- Closes the rear of a servo motor and carries the rear bearing, the encoder and the terminals.
- Datum: joint face z = 0, shaft axis, y up.
- Housing: bore 74 H7, body 81 mm across. Four M4 tie screws at (±35.8, ±21.5) press with up to 4.3 kN each.
- Bearing 35 x 11 mm, front face at z = 5, 55 N radial. A plate in front, 4 mm thick with three flats 21 mm from the axis, clamps it, with three M3 screws from behind on a 44 mm circle.
- Encoder, 50 mm across, on two M4 points at (±30, 0), z = 25. With board and plug it ends at z = 68.
- Lid 85 x 57 mm at y = 43: M4 screws at x = ±22.1, z = 5 and 81.
- Rear cover: spigot 66.9 mm across and 2.7 mm long, M4 screws at (±16, ±35.8).
- Power leads and signal harness rise separately to the lid; an earth screw is needed.
- Terminal socket: 28 mm along x, 18 mm along z, 8 mm high, centred at x = -7, z = 37. One M4 screw at x = 14, z = 43 holds its ear, 5 mm above its foot.
- IP65. 5,000 a year.

Bearing hub, encoder room and terminal box in one piece save two sealed joints, and 5,000 a year carries a die with slides. I cast it in A380 with walls of about 3 mm at its openings.

A bulkhead 3.5 mm thick divides the winding's side from the encoder's. Spigot and bearing seat are turned in one chucking, so they share an axis. The bearing stands 0.2 mm out of its hub, so that the plate clamps the ring and not the casting. Three lugs centre the plate while it is screwed on blind.

The corners are cut back behind ears 7 mm thick, where the tie screws' heads sit. Two posts carry the encoder's mounting at z = 25.

The box floor has two windows, the front one for power and the rear one for the harness, with tapped bosses for the earth screw and the terminal socket. Two troughs in the underside core out the thick ribs of the lower cover screws.

The part in FreeCAD (millimetres):

```python
"""Rear shield."""

import math
import FreeCAD as App
import Part
from FreeCAD import Vector

CLEAR_HOLE = {2.5: 2.7, 3: 3.4, 4: 4.5}
PITCH = {2.5: 0.45, 3: 0.5, 4: 0.7, 5: 0.8}
DRILL_POINT = 140
STOCK = 0.5  # on the machined faces of die castings
LEAD_IN, BLEND_R = 0.5, 0.8
CAST_R, ROOT_R = 1.5, 0.6
LONG_DRAFT, CORE_DRAFT, SHORT_DRAFT, POCKET_DRAFT = 0.55, 1.2, 2.2, 3.2
GROOVE_W = 2
GROOVE_H = 1.15
FLANGE_W = 82
REAR_BEARING = (15, 21.4, 35, 11)
BODY_W = 81
FLAT_W = 54.6
FLUTE_R = 6.3
EDGE_R = 1.5
BORE_D = 74
SPIGOT_D = BORE_D - 0.04
SPIGOT_L = 5.5
GROOVE_D = BORE_D - 2 * GROOVE_H
GROOVE_AT = 1.5
TIE_AT = (35.8, 21.5)
SHIELD_L = 85
EAR_L = 7
SHELF_Y, SLOPE_X, SLOPE_Y, LEDGE_Y = 17.3, 33.5, 31, 38.5
BOX_W, BOX_L, BOX_R, BOX_TOP = 52.8, 84, 4, 43
BOX_Z = SHIELD_L - BOX_L / 2
WALL, SHIELD_BORE, ROOF_Y, BOX_FLOOR, BOSS_X = 3.2, 68.4, 30, 33, 11.5
MOUTH_WALL = 4  # the wall and the draft of the outside, at the rear face
SEAL_LAND, SCREW_LAND, SEAL_SLANT = 1.7, 4.1, 30  # from a face seal's middle to the opening and to a screw's axis
REAR_HUB_D, REAR_BEARING_Z, BULKHEAD_T, BULKHEAD_HOLE = 43, 5, 3.5, 29
RING_PROUD = 0.2  # the outer ring stands out of its hub, so that the retainer clamps it
REAR_HUB_Z, BULKHEAD_Z = REAR_BEARING_Z + RING_PROUD, REAR_BEARING_Z + REAR_BEARING[3]
ROOM_Z = BULKHEAD_Z + BULKHEAD_T
RETAINER_FLAT = 21
RETAINER_R = 15
RETAINER_CIRCLE = 44
RETAINER_TURN = 30
BOSS_D = 9
NEST_Z, NEST_LUG_D, NEST_PLAY = 2.5, 7, 0.1  # three lugs centre and clock the retainer by its flats
POST_X, POST_Z, POST_D = 30, 25, 8  # carry the encoder's mounting; drilled and tapped from the front
WINDOWS = [(10.3, 26, 9.5), (74, 18, 12)]  # for the power leads and the harness: middle, width, length
TROUGH = (18.7, 10, 4, 71, 7)  # in the underside: from the middle, width, start, end, depth
EARTH_AT = (15, 30)
EARTH_Y = 38
TERMINAL_EAR_AT = (14, 43)
COVER_SEAT_D = 67
COVER_SEAT_L = 3
COVER_SCREW_AT = (16, 35.8)
LID_L = 85
LID_W = 57
LID_SCREW_AT = (38, 22.1)
TAP_DEPTH, DRILL_DEPTH = {3: 6, 4: 8.7}, {3: 7, 4: 10}  # blind holes in the castings

ORIGIN, UP = Vector(0, 0, 0), Vector(0, 0, 1)


def polar(r, angle):
    return r * math.cos(math.radians(angle)), r * math.sin(math.radians(angle))


def lean(length, angle):
    return length * math.tan(math.radians(angle))


def corners_of(x, y):
    return [(x, y), (-x, y), (-x, -y), (x, -y)]


def ring_of(circle, count, first):
    return [polar(circle / 2, first + 360 * k / count) for k in range(count)]


def both_sides(half):
    """Corners on the +x side, completed by their mirror image."""
    return half + [(-x, *rest) for x, *rest in reversed(half)]


def both_ends(quarter):
    """Corners above the x axis, led by their mirror image below it."""
    return [(x, -y, *rest) for x, y, *rest in reversed(quarter)] + quarter


def rounded(length, width, radius, x=0, y=0):
    """The corners of a rounded rectangle about (x, y)."""
    return [(x + dx, y + dy, radius) for dx, dy in corners_of(length / 2, width / 2)]


def outline(corners, z=0, inset=0):
    """A wire through counterclockwise corners (x, y) or (x, y, radius), moved in by inset."""
    points = [Vector(c[0], c[1], z) for c in corners]
    bends = []
    for k, corner in enumerate(corners):
        before = UP.cross((points[k] - points[k - 1]).normalize())
        after = UP.cross((points[(k + 1) % len(points)] - points[k]).normalize())
        inward = (before + after) * (1 / (1 + before.dot(after)))
        point = points[k] + inward * inset
        if len(corner) == 2:
            bends.append([point])
            continue
        # r is negative where the outline turns right
        r = corner[2] if before.cross(after).z > 0 else -corner[2]
        r -= inset
        centre = point + inward * r
        middle = (before + after).normalize()
        bends.append([centre - before * r, centre - middle * r, centre - after * r])
    edges = []
    for k, bend in enumerate(bends):
        edges.append(Part.LineSegment(bends[k - 1][-1], bend[0]).toShape())
        if len(bend) == 3:
            edges.append(Part.Arc(*bend).toShape())
    return Part.Wire(edges)


def drafted(corners, place, length, angle):
    """A prism at that placement whose sides lean in."""
    ends = [outline(corners), outline(corners, length, lean(length, angle))]
    return Part.makeLoft(ends, True, True).transformed(place.toMatrix())


def turned(corners):
    """A half section (radius, z) revolved about z."""
    points = [Vector(r, 0, z) for r, z in corners]
    return Part.Face(Part.makePolygon(points + points[:1])).revolve(ORIGIN, UP, 360)


def level(y):
    """The placement at height y of a piece round the shaft; its own x runs along the shaft."""
    return App.Placement(Vector(0, y, 0), App.Rotation(Vector(0, 0, 1), Vector(1, 0, 0), Vector(0, 1, 0), "ZXY"))


def box_level(y):
    """The placement at height y about the terminal box's middle, looking down into it."""
    return App.Placement(Vector(0, y, BOX_Z), App.Rotation(Vector(0, 0, 1), Vector(-1, 0, 0), Vector(0, -1, 0), "ZXY"))


def edges_at_z(shape, z):
    return [e for e in shape.Edges if abs(e.CenterOfMass.z - z) < 0.001]


def edges_at_y(shape, y):
    return [e for e in shape.Edges if abs(e.CenterOfMass.y - y) < 0.001]


def drill_point(d):
    """The height of the point of the tap drill for that thread."""
    return lean((d - PITCH[d]) / 2, 90 - DRILL_POINT / 2)


def tapped(d, tap, drill):
    """The room of a blind tapped hole, down from z = 0."""
    core, point = (d - PITCH[d]) / 2, drill_point(d)
    return turned([(0, 0), (d / 2, 0), (d / 2, -tap), (core, -tap), (core, -drill), (0, -drill - point)])


def housing_corners():
    half, flat = BODY_W / 2, FLAT_W / 2
    return both_sides(both_ends([(half, flat, EDGE_R), (flat, flat, FLUTE_R), (flat, half, EDGE_R)]))


def shield_corners(top):
    """The rear section: its corners are cut back for the heads of the tie screws."""
    half, flat = BODY_W / 2, FLAT_W / 2
    side = both_ends([(half, SHELF_Y, EDGE_R), (SLOPE_X, SHELF_Y, 3), (flat, SLOPE_Y, 5), (flat, half, EDGE_R)])
    return both_sides(side[:-1] + [(flat, top)])


def spigot_profile():
    """A spigot with its O-ring groove, from the joint face to its tip."""
    r, g = SPIGOT_D / 2, GROOVE_D / 2
    steps = [(r, 0), (r, GROOVE_AT), (g, GROOVE_AT), (g, GROOVE_AT + GROOVE_W), (r, GROOVE_AT + GROOVE_W), (r, SPIGOT_L - LEAD_IN), (r - LEAD_IN, SPIGOT_L)]
    return [(x, -z) for x, z in steps]


def rear_seat_profile():
    r = REAR_BEARING[2] / 2
    return [(r + LEAD_IN, REAR_HUB_Z), (r, REAR_HUB_Z + LEAD_IN), (r, BULKHEAD_Z), (BULKHEAD_HOLE / 2, BULKHEAD_Z), (BULKHEAD_HOLE / 2, ROOM_Z + 1)]


def cover_seat_profile():
    r = COVER_SEAT_D / 2
    return [(r + 0.3, SHIELD_L), (r, SHIELD_L - 0.3), (r, SHIELD_L - COVER_SEAT_L)]


def past_cover_screw(land, y):
    """The x, at height y, of a slanted line that passes inside a cover screw at that distance."""
    return COVER_SCREW_AT[0] - land / math.cos(math.radians(SEAL_SLANT)) - lean(y - COVER_SCREW_AT[1], SEAL_SLANT)


def past_lid_screw(land, inset):
    """The ends of a diagonal that passes inside a lid screw at that distance, inset from the box's outside."""
    end, side, reach = BOX_L / 2 - inset, BOX_W / 2 - inset, sum(LID_SCREW_AT) - land * math.sqrt(2)
    return [(end, reach - end), (reach - side, side)]


def winding_room():
    """The hollow in the shield's front, round the bearing hub."""
    start, r, roof = -SPIGOT_L - STOCK, SHIELD_BORE / 2, ROOF_Y + 1
    length = BULKHEAD_Z - start
    room = Part.makeCone(r, r - lean(length, SHORT_DRAFT), length, Vector(0, 0, start))
    room = room.rotated(ORIGIN, UP, 90)
    above = Part.makePolygon([
        Vector(-r - 1, roof + lean(1, SHORT_DRAFT), start - 1),
        Vector(-r - 1, roof - lean(length + 1, SHORT_DRAFT), BULKHEAD_Z + 1),
        Vector(-r - 1, roof + 10, BULKHEAD_Z + 1),
        Vector(-r - 1, roof + 10, start - 1),
        Vector(-r - 1, roof + lean(1, SHORT_DRAFT), start - 1),
    ])
    room = room.cut(Part.Face(above).extrude(Vector(2 * r + 2, 0, 0)))
    return room.makeFillet(CAST_R, edges_at_z(room, BULKHEAD_Z))


def encoder_room():
    """The hollow behind the bulkhead: it follows the outside, and leaves ribs for the cover's screws."""
    end, shelf = BODY_W / 2 - MOUTH_WALL, SHELF_Y - MOUTH_WALL
    side = both_ends([(end, shelf, 3), (SLOPE_X - WALL, shelf, 2), (FLAT_W / 2 - MOUTH_WALL - 0.5, ROOF_Y, 4)])
    half = [*[(past_cover_screw(SCREW_LAND + SEAL_LAND, y), -y, 3) for y in (end, ROOF_Y)], *side]
    mouth = App.Placement(Vector(0, 0, SHIELD_L + STOCK), App.Rotation(Vector(0, 1, 0), 180))
    room = drafted(both_sides(half), mouth, SHIELD_L + STOCK - ROOM_Z, CORE_DRAFT)
    return room.makeFillet(1, edges_at_z(room, ROOM_Z))


def box_opening():
    """The mouth of the terminal box about its middle, between the bosses for the lid's and the cover's screws."""
    end, side, rear = BOX_L / 2 - WALL, BOX_W / 2 - WALL, BOX_L / 2 - DRILL_DEPTH[4] - 2.5
    front = [(-x, y, 3) for x, y in reversed(past_lid_screw(SCREW_LAND + SEAL_LAND, WALL))]
    return both_ends([(end - 1, BOSS_X, 2), (rear, BOSS_X, 3), (rear, side, 2), *front])


def box_room():
    """The terminal box with its two windows and the bosses for the earth screw and the terminal socket."""
    top = BOX_TOP + STOCK
    room = drafted(box_opening(), box_level(top), top - BOX_FLOOR, POCKET_DRAFT)
    room = room.makeFillet(1, edges_at_y(room, BOX_FLOOR))
    for z, width, length in WINDOWS:
        window = rounded(length, width, 2.5, z - BOX_Z)
        room = room.fuse(drafted(window, box_level(BOX_FLOOR + 1 + STOCK), 8, POCKET_DRAFT)).removeSplitter()
    r, height = BOSS_D / 2 + 0.5, EARTH_Y + STOCK - BOX_FLOOR
    for x, z in (EARTH_AT, TERMINAL_EAR_AT):
        room = room.cut(Part.makeCone(r, r - lean(height, POCKET_DRAFT + 1), height, Vector(x, BOX_FLOOR, z), Vector(0, 1, 0)))
    roots = [e for e in edges_at_y(room, BOX_FLOOR) if len(e.Vertexes) == 1]
    return room.makeFillet(ROOT_R, roots)


def belly_pockets():
    """Two troughs in the underside core out the ribs of the lower cover screws."""
    x, width, first, last, depth = TROUGH
    pockets = []
    for side in (x, -x):
        corners = rounded(last - first, width, 3, (first + last) / 2, side)
        pocket = drafted(corners, level(-BODY_W / 2), depth, POCKET_DRAFT + 0.5)
        pockets.append(pocket.makeFillet(CAST_R, edges_at_y(pocket, depth - BODY_W / 2)))
    return pockets


def shield_casting():
    nose = REAR_HUB_Z - STOCK
    joint = App.Placement(Vector(0, 0, -STOCK), App.Rotation())
    body = drafted(shield_corners(LEDGE_Y), joint, SHIELD_L + 2 * STOCK, LONG_DRAFT)
    ears = drafted(housing_corners(), joint, EAR_L + STOCK, LONG_DRAFT)
    ears = ears.makeFillet(BLEND_R, edges_at_z(ears, EAR_L))
    r = BORE_D / 2 + STOCK
    spigot = Part.makeCone(r, r - lean(SPIGOT_L, SHORT_DRAFT), SPIGOT_L, Vector(0, 0, -STOCK), Vector(0, 0, -1))
    box = drafted(rounded(BOX_L + 0.8, BOX_W, BOX_R, BOX_Z), level(LEDGE_Y - 1), BOX_TOP + STOCK - LEDGE_Y + 1, SHORT_DRAFT)
    casting = body
    for piece in (ears, spigot, box):
        casting = casting.fuse(piece).removeSplitter()
    for room in (winding_room(), encoder_room(), box_room(), *belly_pockets()):
        casting = casting.cut(room)
    # Bearing hub with the bosses for the retainer's screws and the lugs of its nest
    hub = []
    for d, circle, count, turn, top in ((REAR_HUB_D, 0, 1, 0, nose), (BOSS_D, RETAINER_CIRCLE, 3, 0, nose), (NEST_LUG_D, RETAINER_CIRCLE, 3, 60, NEST_Z)):
        height = BULKHEAD_Z - top
        for k in range(count):
            cone = Part.makeCone(d / 2 - lean(height, POCKET_DRAFT), d / 2, height)
            cone.rotate(ORIGIN, UP, 180 if circle else 0)
            cone.translate(Vector(circle / 2, 0, top))
            cone.rotate(ORIGIN, UP, RETAINER_TURN + turn + 360 * k / count)
            hub.append(cone)
    casting = casting.multiFuse(hub).removeSplitter()
    reach = (RETAINER_CIRCLE + BOSS_D) / 2
    roots = [e for e in casting.Edges if all(abs(v.Z - BULKHEAD_Z) < 0.001 and math.hypot(v.X, v.Y) < reach for v in e.Vertexes)]
    casting = casting.makeFillet(ROOT_R, roots)
    height = POST_Z - ROOM_Z
    posts = [Part.makeCone(POST_D / 2, POST_D / 2 - lean(height, POCKET_DRAFT), height, Vector(x, 0, ROOM_Z)) for x in (POST_X, -POST_X)]
    return casting.multiFuse(posts).removeSplitter()


def retainer_corners(play=0):
    return [(x, y, RETAINER_R + play) for x, y in ring_of(4 * (RETAINER_FLAT + play), 3, RETAINER_TURN)]


far, inside = FLANGE_W, REAR_BEARING[2] / 2 + LEAD_IN
shield = shield_casting()
cuts = []
# Joint face, spigot and bearing seat
cuts.append(turned([(0, -10), (far, -10), (far, 0), *spigot_profile(), (inside, -SPIGOT_L), *rear_seat_profile(), (0, ROOM_Z + 1)]))
# The retainer's nest and its lead-in
cuts.append(Part.Face(outline(retainer_corners(NEST_PLAY))).extrude(Vector(0, 0, REAR_HUB_Z)))
cuts.append(drafted(retainer_corners(NEST_PLAY + 2 * LEAD_IN), App.Placement(Vector(0, 0, NEST_Z - LEAD_IN), App.Rotation()), 3 * LEAD_IN, 45))
# Face and seat for the cover
cuts.append(turned([(0, SHIELD_L + 5), (far, SHIELD_L + 5), (far, SHIELD_L), *cover_seat_profile(), (0, SHIELD_L - COVER_SEAT_L)]))
# Faces for the lid, the earth lug and the terminal socket
cuts.append(Part.makeBox(LID_W, 2 * STOCK, LID_L + 5, Vector(-LID_W / 2, BOX_TOP, BOX_Z - (LID_L + 5) / 2)))
for x, z in (EARTH_AT, TERMINAL_EAR_AT):
    cuts.append(Part.makeCylinder(BOSS_D / 2 + 0.5, 2 * STOCK, Vector(x, EARTH_Y, z), Vector(0, 1, 0)))
for x, y in corners_of(*TIE_AT):
    cuts.append(Part.makeCylinder(CLEAR_HOLE[4] / 2, EAR_L, Vector(x, y, 0)))
for x, y in ring_of(RETAINER_CIRCLE, 3, RETAINER_TURN):
    cuts.append(Part.makeCylinder(CLEAR_HOLE[3] / 2, ROOM_Z, Vector(x, y, 0)))
for x in (POST_X, -POST_X):
    cuts.append(Part.makeCylinder(4 / 2, POST_Z - BULKHEAD_Z + CAST_R, Vector(x, 0, POST_Z), Vector(0, 0, -1)))
screw_hole = tapped(4, TAP_DEPTH[4], DRILL_DEPTH[4])
for x, y in corners_of(*COVER_SCREW_AT):
    cuts.append(screw_hole.translated(Vector(x, y, SHIELD_L)))
lid_hole = screw_hole.rotated(ORIGIN, Vector(1, 0, 0), -90)
for z, x in corners_of(*LID_SCREW_AT):
    cuts.append(lid_hole.translated(Vector(x, BOX_TOP, BOX_Z + z)))
for x, z in (EARTH_AT, TERMINAL_EAR_AT):
    cuts.append(Part.makeCylinder(4 / 2, EARTH_Y - ROOF_Y + 2, Vector(x, EARTH_Y, z), Vector(0, -1, 0)))
for tool in cuts:
    shield = shield.cut(tool)

result = shield.removeSplitter()
Part.show(result)
```
